In a hopping toy, a turning cam lifts this lever, which winds a spring and folds the hind legs; then the cam lets it drop. The datum is the hip axis and the body's middle plane.

- It is fixed to a steel hexagon axle, 2.5 across flats and 40 long, centred on the middle plane. With the legs stretched, the axle's front corner points 0.5 degrees above level.
- The acetal cam's axis lies 9.7 ahead and 2.0 above. Its face runs from 3.0 right to 1.1 left, and its radius grows from 1.8 to 5.6. The lever rides on top, swings 25 degrees, and must not touch the cam when the legs are stretched.
- Housing bores of 4.75, ending 14.8 out on each side, carry the hip. The legs seat against the lever's ends, 15 out.
- A torsion spring, 5.35 inside, sits left of the arm, within 5.2 of the middle plane. It bears on the lever 6 from the axis.
- It holds 640 N mm between axle and cam.
- 100,000 a year.

The 640 N mm has to pass through the flats of a thin axle, so I mould the lever on it: the plastic then fills in round the hexagon without play. Nylon 6 is tough and runs well on an acetal cam.

The same moulding forms a 30 mm sleeve. Its ends are journals of 4.6 mm for the 4.75 bores, and its end faces locate the legs.

The arm is 8.2 mm long to a nose of 0.6 mm radius, which turns the cam's 3.8 mm rise into 25 degrees and rests 0.35 mm off the cam. The nose then carries 640/8.2 = 78 N. The arm is 3.5 thick, inside the cam's face. At 4 mm from the axis it is 4.2 deep: 78 x 4.2/10.3 = 32 MPa. The side toward the cam is hollowed to clear it, with a 4 mm radius to ease the corner. I still expect about 46 MPa at the skin there, the limit for moist nylon, so this needs a test.

A 1.6 mm peg, 2.2 long, takes the spring's leg.

CAD program (FreeCAD, mm):

```python
"""Lever. The cam's follower, moulded on the axle: its arm lies along +x, and z = 0 is the arm's right face. Its sleeve runs from leg to leg and carries both journals."""

import math
import FreeCAD as App
import Part
from FreeCAD import Vector


def polar(centre, radius, angle):
    return (centre[0] + radius * math.cos(math.radians(angle)), centre[1] + radius * math.sin(math.radians(angle)))


def bearing(start, end):
    return math.degrees(math.atan2(end[1] - start[1], end[0] - start[0]))


def corner(a, b, opposite):
    """The angle between the sides a and b of a triangle."""
    return math.degrees(math.acos((a * a + b * b - opposite * opposite) / (2 * a * b)))


def slope(angle):
    return math.tan(math.radians(angle))


BOSS_DRAFT = 0.6
LEAD_IN, FUNNEL = 0.3, 0.6
HIP = (23.8, 18.6)
THIGH_TILT = -0.5
SHANK_IN = 15
MODULE = 0.4
PINION_TEETH = 8
WHEEL_TEETH = 32
CENTRES = MODULE * (PINION_TEETH + WHEEL_TEETH) / 2
STAGE_ANGLES = (-27, -32, 29, -30)  # from the motor to the first shaft, and on from shaft to shaft
SHAFTS = [(-6.6, 25)]
for stage_angle in STAGE_ANGLES[1:]:
    SHAFTS.append(polar(SHAFTS[-1], CENTRES, stage_angle))
CAM_BASE_R = 1.8
LEVER_L, LEVER_T, LEVER_Y, NOSE_R, NOSE_GAP = 8.2, 3.5, 2.4, 0.6, 0.35
LEVER_HUB_D, LEVER_HUB_RIGHT = 5.8, 2.3
ARM_BACK, ARM_THROAT, ARM_KNEE = 2.9, 0.3, 6.1  # its edges from the centre line, and where both turn; the throat clears the cam
ARM_BACK_R, ARM_THROAT_R = 2.5, 4
SPRING_PEG_AT, SPRING_PEG_D, SPRING_PEG_L = (6, -10), 1.6, 2.2  # radius, and angle from the arm
HIP_TO_CAM = math.dist(HIP, SHAFTS[-1])
LEVER_LIFT = corner(HIP_TO_CAM, LEVER_L, CAM_BASE_R + NOSE_GAP + NOSE_R)
LEVER_ANGLE = bearing(HIP, SHAFTS[-1]) - LEVER_LIFT
AXLE_AF = 2.5
AXLE_L = 40
JOURNAL_D = 4.6
JOURNAL_L = 2.2


def make_hip_axle():
    corner_r = AXLE_AF / 2 / math.cos(math.radians(30))
    points = [Vector(*polar((0, 0), corner_r, 60 * i), -AXLE_L / 2) for i in range(6)]
    return Part.Face(Part.makePolygon(points + points[:1])).extrude(Vector(0, 0, AXLE_L))


def axle_in_lever():
    """The axle as it stands in the lever's mould."""
    axle = make_hip_axle().rotated(Vector(0, 0, 0), Vector(0, 0, 1), THIGH_TILT - LEVER_ANGLE)
    return axle.translated(Vector(0, 0, LEVER_Y))


hub_r, journal_r = LEVER_HUB_D / 2, JOURNAL_D / 2
right, left = LEVER_Y - SHANK_IN, LEVER_Y + SHANK_IN
throat = (ARM_KNEE, ARM_THROAT)
heel = (ARM_KNEE + NOSE_R, -ARM_BACK)
nose = (LEVER_L, 0)

# sleeve with both journals
half = [
    (0, right),
    (journal_r - LEAD_IN, right),
    (journal_r, right + LEAD_IN),
    (journal_r, right + JOURNAL_L),
    (journal_r - (right + JOURNAL_L) * slope(BOSS_DRAFT), 0),
    (journal_r + (left - JOURNAL_L - LEVER_T) * slope(BOSS_DRAFT), LEVER_T),
    (journal_r, left - JOURNAL_L),
    (journal_r, left - LEAD_IN),
    (journal_r - LEAD_IN, left),
    (0, left),
]
half = [Vector(x, 0, z) for x, z in half]
sleeve = Part.Face(Part.makePolygon(half + half[:1])).revolve(Vector(0, 0, 0), Vector(0, 0, 1), 360)

hub = Part.makeCone(hub_r - LEVER_HUB_RIGHT * slope(BOSS_DRAFT), hub_r, LEVER_HUB_RIGHT, Vector(0, 0, -LEVER_HUB_RIGHT))

# directions in which the arm's edges touch the hub and the nose
touch = bearing((0, 0), throat) + math.degrees(math.acos(hub_r / math.hypot(*throat)))
nose_touch = bearing(nose, heel) + math.degrees(math.acos(NOSE_R / math.dist(nose, heel)))
back_centre = (heel[0] - ARM_BACK_R * slope((90 + nose_touch) / 2), ARM_BACK_R - ARM_BACK)
throat_centre = (ARM_KNEE + ARM_THROAT_R * slope((90 - touch) / 2), ARM_THROAT + ARM_THROAT_R)


def arm_outline(inset, z):
    """The arm's outline up to the middle of its nose, drawn in by the draft."""
    def arc_points(centre, radius, start, end):
        return [Vector(*polar(centre, radius, a), z) for a in (start, (start + end) / 2, end)]

    round_hub = arc_points((0, 0), hub_r - inset, touch, 270)
    round_back = arc_points(back_centre, ARM_BACK_R - inset, -90, nose_touch)
    round_throat = arc_points(throat_centre, ARM_THROAT_R + inset, -90, touch - 180)
    tip = [
        Vector(*polar(nose, NOSE_R - inset, nose_touch), z),
        Vector(*nose, z),
        Vector(LEVER_L, ARM_THROAT - inset, z),
    ]
    return Part.Wire([
        Part.Arc(*round_hub).toShape(),
        Part.LineSegment(round_hub[-1], round_back[0]).toShape(),
        Part.Arc(*round_back).toShape(),
        *Part.makePolygon([round_back[-1], *tip, round_throat[0]]).Edges,
        Part.Arc(*round_throat).toShape(),
        Part.LineSegment(round_throat[-1], round_hub[0]).toShape(),
    ])


draft = LEVER_T * slope(BOSS_DRAFT)
arm = Part.makeLoft([arm_outline(0, 0), arm_outline(draft, LEVER_T)], True, True)
tip_round = Part.makeCone(NOSE_R, NOSE_R - draft, LEVER_T, Vector(*nose, 0), Vector(0, 0, 1), 180 - nose_touch)
tip_round = tip_round.rotated(Vector(*nose, 0), Vector(0, 0, 1), nose_touch)
arm = arm.fuse(tip_round).removeSplitter()

peg = Part.makeCylinder(SPRING_PEG_D / 2, SPRING_PEG_L, Vector(*polar((0, 0), *SPRING_PEG_AT), LEVER_T))
peg = peg.makeChamfer(FUNNEL, [e for e in peg.Edges if e.BoundBox.ZMin > LEVER_T + SPRING_PEG_L / 2])

lever = sleeve.multiFuse([hub, arm, peg]).removeSplitter()
result = lever.cut(axle_in_lever())
Part.show(result)
```
